Owners with strong pumps need to bleed pool water into the cleaner's outlet. The port is in a round coupling; this part turns on it by hand to open or shut the port, and stays where it is set.

Heights are from this part's lower face. The coupling has radius 24.5 mm up to 8 mm, then steps in to 22 mm at 8.8 mm. The port is 22 mm wide and spans 2.5 to 6.7 mm. Opposite it, a fixed lug 4 mm wide reaches radius 25.8 mm, from 0.3 to 8.2 mm. An O-ring of 1.5 mm cord sits on the 22 mm neck just above the step. A cap of radius 24.6 mm starts at 11.2 mm. Outward there is free room.

Shut to open is 90°. Suction is 0.2 bar. Wet hands, chlorine and sun. 60,000 a year.

With free room outward, the ring can carry its own handle: a thin flange of radius 34.3 mm, which gives wet fingers leverage. It is one piece of UV-stabilised PP, injection moulded with a single slide for the window.

The bore clears the coupling by 0.2 mm. A window the size of the port, 22 mm wide, sits a quarter turn from it when shut. Port and window each span about 53°, so 36° of plain wall, some 15 mm, then lies between them.

A lip at the top closes over the O-ring at radius 23.2 mm and squeezes the 1.5 mm cord by 0.3 mm. That friction holds the setting without a detent, so any position is possible. The lip also sits between step and cap with 0.2 mm of play each way, which keeps the ring on.

A track inside the ring runs over the lug and ends the travel after 90° both ways. At least 1.3 mm of wall remains outside it.

The model, in CadQuery:

```python
"""Regulator ring."""

import math
import cadquery as cq

DRAFT = 1
PLAY = 0.2
COUPLING_R = 24.5
COUPLING_TOP_R = 22
BLEED_W, BLEED_Z, BLEED_H = 22, 19.5, 4.2
STOP_W, STOP_R, STOP_BEARING, REGULATOR_SWING = 4, 25.8, 90, 90
DIAL_R, DIAL_Z, DIAL_T, SLEEVE_R, SLEEVE_H, SLEEVE_LIP = 34.3, 17, 2.2, 27.5, 11, 2
CORD = 1.5
CORD_SQUEEZE = 0.3
LIP_Z = SLEEVE_H - SLEEVE_LIP


def section(points):
    """A sketch through the corners given; a third number rounds that corner."""
    corners = [p[:2] for p in points]
    sketch = cq.Sketch().polygon(corners + corners[:1])
    for p in points:
        if len(p) > 2:
            sketch = sketch.reset().vertices(cq.selectors.NearestToPointSelector((p[0], p[1], 0))).fillet(p[2])
    return sketch.reset()


def tapered_bar(plane, origin, width, height, length, taper=DRAFT):
    """A bar from a plane outward that widens as it goes: what a window's steel fills."""
    widening = 2 * length * math.tan(math.radians(taper))
    return (
        cq.Workplane(plane, origin=origin)
        .rect(width, height)
        .workplane(offset=length)
        .rect(width + widening, height + widening)
        .loft(ruled=True)
    )


def regulator_window(length=12):
    return tapered_bar("YZ", (COUPLING_R - 4, 0, BLEED_Z - DIAL_Z + BLEED_H / 2), BLEED_W, BLEED_H - 0.3, length)


def ring_without_window():
    bore, lip_r = COUPLING_R + PLAY, COUPLING_TOP_R + CORD - CORD_SQUEEZE
    spare = math.degrees(math.asin(STOP_W / 2 / bore))
    profile = section([
        (bore + 0.4, 0),
        (DIAL_R, 0, 0.6),
        (DIAL_R - 0.05, DIAL_T, 0.6),
        (SLEEVE_R, DIAL_T, 0.8),
        (SLEEVE_R - 0.15, SLEEVE_H, 2.5),
        (lip_r, SLEEVE_H),
        (lip_r, LIP_Z + 0.3),
        (lip_r + 0.4, LIP_Z),
        (bore, LIP_Z),
        (bore + 0.12, 0.3),
    ])
    ring = cq.Workplane("XZ").placeSketch(profile).revolve(360, (0, 0, 0), (0, 1, 0))
    # the track of the coupling's stop
    track = (
        cq.Workplane("XZ")
        .polyline([(bore - 0.5, 0), (STOP_R + PLAY + 0.15, 0), (STOP_R + PLAY, LIP_Z), (bore - 0.5, LIP_Z)])
        .close()
        .revolve(REGULATOR_SWING + 2 * spare, (0, 0, 0), (0, 1, 0))
        .rotate((0, 0, 0), (0, 0, 1), STOP_BEARING - spare)
    )
    return ring.cut(track)


result = ring_without_window().cut(regulator_window())
```
